Neck and wrist joints of a robot use a small hollow drive, 48 mm across. Its motor shaft carries these parts, in mm from the gear end:

- Gear cam, bore 15: 0 to 6.5.
- Rubber lip seal for a 17 shaft: 6.9 to 9.9. It keeps the gear's grease out of the motor.
- Ball bearings 17 × 23 × 4: 10.5 to 14.5 and 23 to 27.
- Magnet rotor, bore 19: 15 to 22, bonded on from the gear end.
- Brake hub, then an encoder ring, both bore 17: 27 to 35.5.
- Inside, a bearing of 15 outer diameter: 30.5 to 34.5. It guides a cable tube of 11 outer diameter, which runs through the whole shaft and turns slowly.

Speed 3,000 rpm; torque 0.1 N m rated, about 0.2 at peak; the brake holds 0.15 N m. The two encoder tracks need true running. 450 a year.

Torque hardly matters here. The seal and the thin bearings do. The lip runs on the shaft at 3,000 rpm, so I take 42CrMo4, turn it with grinding stock, harden it to 48 HRC and grind the seats.

The outside steps up from both ends toward the rotor, so cam, bearings and rotor each slide on from their own side and stop on a shoulder. The cam seat is 15.02 mm for a light press. One ground diameter of 17.005 mm serves seal and front bearing, and the same size at the rear takes bearing, brake hub and encoder ring. The rotor seat is 18.95 mm, which leaves a glue line, and ends at a 20.6 mm collar.

Inside, the bore is 12 mm at the gear end, half a millimetre clear of the cable tube all round. It opens to 14 mm behind the cam and to a ground 15.02 mm seat for the tube's bearing. There the wall is 1 mm, the thinnest place, and it carries only the brake's 0.15 N m.

The model, in CadQuery:

```python
"""Motor shaft A. z counts from the drive's output face: the shaft's gear end lies at z = 14.5, its other end at z = 50."""

import math
import cadquery as cq

BOND = 0.05
SLIP, THIN_FIT = 0.02, 0.005  # on the diameter: the play of a bonded bearing ring, which is also the cam's press fit, and the grip of a 67 series bearing on its shaft
LEAD = 0.3

ring_t = 5  # the link that carries the case
teeth_w, cup_l, boss_depth = 4, 11, 1  # width of the teeth, length of the cup, how deep its boss lies in the output bearing
race_w = 5  # crossed rollers: width
stack, rotor_bore, end_winding = 7, 19, 2.5
shaft_d, bearing_w = 17, 4  # bearings of the motor shaft
tube_d, guide_d = 10, 15  # and of the cable tube inside it
seal_w = 3
brake_l = 7
wall = 4  # from the end of the cup to the front bearing

z_case = ring_t + 1
z_cup = z_case + race_w
z_boss = z_cup - boss_depth
z_teeth = z_boss + cup_l
z_spline = z_teeth - teeth_w
z_front = z_teeth + wall  # front bearing
z_seal = z_front - 0.6 - seal_w
z_cam = z_spline - 2.5, z_seal - 0.4  # the cam's seat, up to its shoulder
z_stack = z_front + bearing_w + 0.5
z_rear = z_stack + stack + 1  # rear bearing
z_shield = z_rear + end_winding + 1
z_brake = max(z_shield + 0.5, z_rear + bearing_w + 1)
z_magnet = z_brake + brake_l + 0.5  # end of the motor shaft
z_guide = z_magnet - 1 - bearing_w  # the cable tube's bearing


def chamfered(corners):
    """The (radius, z) points of a turned section with corners (diameter, z) or (diameter, z, chamfer)."""
    points = []
    for k, (d, z, *size) in enumerate(corners):
        for other in (corners[k - 1], corners[(k + 1) % len(corners)]) if size else ():
            reach = size[0] / math.hypot((other[0] - d) / 2, other[1] - z)
            points.append((d / 2 + (other[0] - d) / 2 * reach, z + (other[1] - z) * reach))
        points += [] if size else [(d / 2, z)]
    return points


# What is ground after hardening: for the cam, seal and front bearing, rotor, rear bearing and brake hub, and inside for the tube's bearing.
cam, journal, seat, guide = shaft_d - 2 + SLIP, shaft_d + THIN_FIT, rotor_bore - BOND, guide_d + SLIP
nose, z0 = z_cam
z1, z2, z3, z4, end = z_stack - 0.5, z_stack, z_stack + stack, z_guide - 0.5, z_magnet
shoulder, collar, throat, bore = shaft_d + 1.6, rotor_bore + 1.6, tube_d + 2, guide_d - 1

shaft_section = [
    (throat, nose), (cam, nose, LEAD), (cam, z0), (journal, z0, 0.5), (journal, z1), (shoulder, z1),
    (shoulder, z2), (seat, z2), (seat, z3), (collar, z3), (collar, z3 + 0.6),
    (shoulder, z3 + 0.6), (shoulder, z_rear), (journal, z_rear), (journal, end, 0.2),
    (guide, end, 0.2), (guide, z4), (bore, z4), (bore, z0 + 2, 0.8), (throat, z0 + 2),
]

shaft = (
    cq.Workplane("XZ")
    .polyline(chamfered(shaft_section))
    .close()
    .revolve(360, (0, 0, 0), (0, 1, 0))
)

result = shaft
```
